At each top corner of a clothes rail, one fitting joins upright and main rail and lets a side extension slide out. Datum: where the two axes cross; x points outward, z up.

- Main rail: polished tube, 25 mm, 23.8 mm bore, from -x, ending at x = 10.5.
- Upright: polished tube, 22 mm, from below, ending at z = -14.5.
- Extension: 22 mm tube on the rail's axis, sliding inside the rail and out toward +x. A ring on it, 23.4 mm across, must stop at x = 10.5. Its end cap closes against the fitting's outer face.
- Tubes and mouldings each vary by 0.1 mm on diameter.
- Loads: 100 N down; 34 N on the extension, 200 mm out; sideways sway of the frame.
- The buyer pushes it on, with a mallet tap at most, and it must hold when the rack is lifted.
- Nothing below z = -61, for finger room.
- 200,000 a year.

Fit decides this part. A socket tight all round would be either loose or immovable once tube and moulding have each varied by 0.1 mm. So each socket grips on two lands only, 32 mm long and 50 degrees wide, 0.25 mm tight. At the loose limits 0.05 mm of grip remains. Between the lands there is 0.35 mm of play or more, so tube and fitting can go slightly oval and the push stays light. The lands lie in the frame's plane, where they resist sway.

I mould it in ABS, in a split cavity with three straight cores. The barrel is 65 mm long and 29 mm across; the leg is 27.5 mm across and ends at z = -58. Both sockets are about 43 mm deep, with shoulders as stops.

The extension runs in a bore 22 mm long and 22.3 mm wide at its inner end. The step there also catches the stop ring. Cored-out corners between leg and barrel avoid a thick lump of plastic.

The part in FreeCAD (millimetres):

```python
"""Tee. The rail comes in from -x, the extension slides out toward +x, the leg points down. Its lands lie in the frame's plane, against sway."""

from math import radians, tan

import FreeCAD as App
import Part
from FreeCAD import Vector

RUN = 0.2
SLIDE = 0.3
CORE_DRAFT = 0.6
LEAD_IN = 0.6
EDGE_R = 1.5
FLOOR_PLAY, MOUTH_PLAY, BORE_L = 0.05, 0.12, 36  # of the bore on the finished tube; a deeper socket opens out beyond it
TEE_TIGHT, TEE_EASE = 0.25, 0.3  # of a tee's lands, whose tubes have no coat; more room between them, for tee and tube to go oval
TEE_LANDS = (2, 32, 50)
OUTER_D = 25
INNER_D = 22
TUBE_WALL = 0.6
TEE_L, TEE_D = 65, 29
LEG_L, LEG_D = 58, 27.5
TEE_GUIDE, TEE_RELIEF = 22, 4  # length of the extension's bore; depth of the cored corners
INNER_BORE = INNER_D - 2 * TUBE_WALL
PASS_D = INNER_D + SLIDE
X, Z = Vector(1, 0, 0), Vector(0, 0, 1)


def lean(length, angle):
    return length * tan(radians(angle))


def turned(*points, arc=360):
    """A profile of (radius, z) points revolved about z."""
    profile = [Vector(r, 0, z) for r, z in points]
    return Part.Face(Part.makePolygon(profile + profile[:1])).revolve(Vector(), Z, arc)


def blind_bore(diameter, depth):
    """A drafted bore from z = 0 down, of that diameter at its floor."""
    return turned((0, -depth), (diameter / 2, -depth), (diameter / 2 + lean(depth, CORE_DRAFT), 0), (0, 0))


def socket(tube_d, depth, lands, tight, wider):
    """The room for a tube's end, from z = 0 down. Its lands take the bending in their plane; the bore between them leaves play.
    Low lands from the floor up grip the tube; the wall gives between them, which keeps the push light and the plastic's strain low."""
    count, land_l, land_arc = lands
    grip, floor, mouth = (tube_d - tight) / 2, (tube_d + wider + FLOOR_PLAY) / 2, (tube_d + wider + MOUTH_PLAY) / 2
    land = turned(
        (grip, -depth),
        (grip + LEAD_IN, -depth),
        (grip + LEAD_IN, land_l + 10 * LEAD_IN - depth),
        (grip, land_l - depth),
        arc=land_arc,
    )
    room = turned((0, -depth), (floor, -depth), (mouth, min(BORE_L - depth, -3 * LEAD_IN)), (mouth + LEAD_IN, 0), (0, 0))
    for i in range(count):
        room = room.cut(land.rotated(Vector(), Z, (180 + 360 * i) / count - land_arc / 2))
    return room


def placed(tool, origin, normal):
    """The tool with its z along the normal and its x along the tee's y."""
    x_dir = Vector(0, 1, 0)
    tool.Placement = App.Placement(origin, App.Rotation(x_dir, normal.cross(x_dir), normal, "ZXY"))
    return tool


# cores out the corners between leg and barrel
relief = placed(blind_bore(INNER_BORE - SLIDE, TEE_RELIEF), Vector(0, 0, -TEE_D / 2), -Z).cut(
    Part.makeCylinder(TEE_D / 2 + RUN, TEE_L, Vector(-TEE_L / 2, 0, 0), X)
)

barrel = Part.makeCylinder(TEE_D / 2, TEE_L, Vector(-TEE_L / 2, 0, 0), X)
leg = Part.makeCylinder(LEG_D / 2, LEG_L, Vector(0, 0, -LEG_L))
tee = barrel.fuse(leg).removeSplitter()

# the seam between leg and barrel
seam = [e for e in tee.Edges if abs(e.CenterOfMass.x) < LEG_D / 2 and -TEE_D / 2 < e.CenterOfMass.z < 0]
tee = tee.makeFillet(EDGE_R, seam)
tee = tee.makeFillet(EDGE_R, [e for e in tee.Edges if e.CenterOfMass.x > TEE_L / 2 - 0.01])

tee = tee.cut(placed(socket(OUTER_D, TEE_L - TEE_GUIDE, TEE_LANDS, TEE_TIGHT, TEE_EASE), Vector(-TEE_L / 2, 0, 0), -X))
tee = tee.cut(placed(blind_bore(PASS_D, TEE_GUIDE), Vector(TEE_L / 2, 0, 0), X))
tee = tee.cut(placed(socket(INNER_D, LEG_L - TEE_D / 2, TEE_LANDS, TEE_TIGHT, TEE_EASE), Vector(0, 0, -LEG_L), -Z))
tee = tee.cut(relief)

result = tee.removeSplitter()
Part.show(result)
```
